Behind each hinge clamp of a satellite's folding solar paddle, something must receive the clamp's two screws, because the paddle is only 1.5 mm thick.
- Screws: M2.5, 7 mm apart, reaching 3 mm past the paddle's back. Take the point midway between them as datum, x along the screw row toward the paddle's tip.
- A rubber pad ends at x −8.8 and a bonded film begins at x 8.5.
- With the paddle folded, a screw head on the satellite's side lies 4.5 mm behind the paddle's back. Tying the paddle down closes that gap by up to 0.5 mm. They must never touch.
- Both screws are tightened from the front, where no spanner reaches the back.
- Eight a year.

Two loose nuts would each need holding, so one plate carries both threads and can't turn once both screws have started.

It is 3 mm thick, exactly what the screws reach, so no tip stands out behind. That leaves 4.5 − 3 − 0.5 = 1 mm to the screw head when the paddle is tied down. Three millimetres give an M2.5 thread 1.2 diameters of engagement.

The outline is 15 x 6 mm with 1 mm corners. At 7.5 mm either side of the datum, it clears the pad by 1.3 mm and the film by 1 mm. The plate is milled from 6061-T6, with outline and threads cut from one side.

The model, in OpenSCAD:

```openscad
// Nut plate.

$fn = 96;
eps = 0.01;

M2_5 = 2.5;
CLAMP_PITCH = 7;
NUT_PLATE = [15, 6, 3];
CORNER_R = 1;
CHAMFER = 0.2;

CLAMP_SCREWS = [for (s = [1, -1]) [s * CLAMP_PITCH / 2, 0]];

// A through hole down from z = 0, with a chamfered mouth.
module tapped_hole(d, depth, chamfer = CHAMFER) {
    r = d / 2;
    rotate_extrude()
        polygon([
            [0, eps],
            [0, -depth - eps],
            [r, -depth - eps],
            [r, -chamfer],
            [r + chamfer + eps, eps]
        ]);
}

difference() {
    translate([0, 0, -NUT_PLATE[2]])
        linear_extrude(NUT_PLATE[2])
            offset(r = CORNER_R)
                square([NUT_PLATE[0] - 2 * CORNER_R, NUT_PLATE[1] - 2 * CORNER_R], center = true);

    for (place = CLAMP_SCREWS)
        translate(place)
            tapped_hole(M2_5, NUT_PLATE[2]);
}
```
